One shaft runs across a toy and turns both its legs together, through 95°. Design that shaft. Everything on it must keep its angle, and a child's hand can put 0.45 N m into a single leg.

Distances are from the toy's middle, plus to the left:
- legs: ABS hubs from ±21.45 to ±35, gripping over the last 4.5, with a 1.5 floor outside ±35 for an M2 × 6 screw;
- gear sector: acetal, 3 to 21.3, journal 8.4 outside;
- two acetal cranks: −5.5 to −2.5 and −18.2 to −15.2, hubs 8.8 outside.

Leave at least 1.2 of plastic round the shaft. The parts are pushed on from the ends by hand press. Indoor toy, 200,000 a year.

Five plastic parts have to keep their angle, so a hexagon beats a round shaft with flats or pins: bar stock comes in that shape, and every seat is the same. I take 5 across flats. It is 5.8 over the corners, which leaves 1.3 of wall in the 8.4 journal.

The plastic sets the size, not the steel. In a leg's hub the end's chamfer takes 0.7 off the hexagon's corners, so 3.8 of the 4.5 bears, and the edges press with 450 N mm / (2 × 1.44² × 3.8 mm³) = 29 MPa. At 4 across flats that would be about 44, close to where ABS yields. Torsion in the shaft is only about 19 MPa, so mild steel will do.

The bar is sawn to 70, so that its ends meet the hubs' floors. Each end is faced and chamfered to start the press fits, then drilled 7 deep and tapped M2 for 5.5. The screw enters 4.5. Zinc plating keeps rust off.

The part in OpenSCAD (millimetres):

```openscad
// Hip shaft.

$fn = 96;

LEAD_IN = 0.3;
HIP_HEX = 5;
HIP_SHAFT = 70;
HIP_SCREW = 2;
HIP_TAP_DRILL = 1.6;
HIP_TAP_DEPTH = 5.5;
HIP_DRILL_DEPTH = 7;

eps = 0.01;
r = HIP_HEX / 2 - LEAD_IN;
end = HIP_SHAFT / 2;

// hexagonal bar, its corners turned down to a lead-in at both ends
module bar() {
    intersection() {
        linear_extrude(HIP_SHAFT, center = true)
            circle(r = HIP_HEX / 2 / cos(30), $fn = 6);
        rotate_extrude()
            polygon([[0, -end], [r, -end], [r + 1, 1 - end], [r + 1, end - 1], [r, end], [0, end]]);
    }
}

// tapped hole, down from the origin
module tapped_hole() {
    rotate_extrude()
        polygon([
            [0, eps],
            [0, -HIP_DRILL_DEPTH - 0.3 * HIP_TAP_DRILL],
            [HIP_TAP_DRILL / 2, -HIP_DRILL_DEPTH],
            [HIP_TAP_DRILL / 2, -HIP_TAP_DEPTH],
            [HIP_SCREW / 2, -HIP_TAP_DEPTH],
            [HIP_SCREW / 2, eps]
        ]);
}

difference() {
    bar();
    // tapped at both ends for the hip screws
    for (turn = [0, 180])
        rotate([turn, 0, 0])
            translate([0, 0, end])
                tapped_hole();
}
```
